Inside a worm-drive housing, two angular-contact bearings have to be clamped by the motor that bolts on behind them. This part passes the clamping force along.

Zero is the rear face of the second bearing's outer ring, which spans 28.6 to 35 mm in diameter. The motor's pilot, also 35 mm across, has its face nominally 17 mm behind. The housing bore is 35 mm. Inside, a lock nut 25 mm across turns with the worm.

A 3 mm spring pin crosses the worm 11 mm behind zero. It is driven in, and later out, with this part already in place but the assembly out of the housing.

Thrust reaches 1,833 N. The stack's real length varies by a few tenths from set to set. Requirement: 40 a year.

The thrust goes straight through this ring, so it needs flat, parallel ends and a way to match each stack. A turned 6061 ring can give both, as the fitter faces it to suit. But facing only shortens it, and a ring that started at the nominal 17 mm would in some sets be a few tenths too short and leave the bearings unclamped. So it is turned to 17.5 mm, with the extra 0.5 mm at the motor's end; the fitter faces that end and breaks its edges again.

The outside is 34.9 mm, which slides in the 35 mm bore. The inside is 29 mm. That lands on the bearing's outer ring only and leaves 2 mm all round the turning lock nut.

Two 6 mm windows, opposite each other and 11 mm from the bearing end, let a punch reach the 3 mm pin from either side. They cost some section: 261 mm2 remains there, and 1,833 N gives 7 MPa. The windows are drilled in a jig, and tumbling takes off the burrs, which could otherwise fall into the bearings.

The model, in CadQuery:

```python
"""Bearing spacer."""

import cadquery as cq

EDGE = 0.3  # broken edge
WORM_TIP = 12  # its free end, ahead of the axle
WORM_PIN_AT = 80  # from the free end
WORM_BEARING_D = 35  # 7202
WORM_BEARING_W = 11
WORM_BEARING_X = -35  # from the axle
BLOCK_BACK = -76
BLOCK_LIP_D = 29
PILOT_L = 2
SPACER_SPARE = 0.5  # at the motor's end, for the fitter to face off
SPACER_L = WORM_BEARING_X - 2 * WORM_BEARING_W - BLOCK_BACK - PILOT_L + SPACER_SPARE  # as turned; faced to fit, so that the motor's pilot clamps the outer rings
SPACER_WINDOW = 6  # lets a punch reach the pin
SPACER_WINDOW_AT = WORM_PIN_AT - WORM_TIP + WORM_BEARING_X - 2 * WORM_BEARING_W

window = (
    cq.Workplane("YZ", origin=(0, 0, SPACER_WINDOW_AT))
    .circle(SPACER_WINDOW / 2)
    .extrude(WORM_BEARING_D / 2, both=True)
)

spacer = (
    cq.Workplane("XY")
    .circle((WORM_BEARING_D - 0.1) / 2)
    .circle(BLOCK_LIP_D / 2)
    .extrude(SPACER_L)
    .faces("<Z or >Z")
    .edges()
    .chamfer(EDGE)
    .cut(window)
)

result = spacer
```
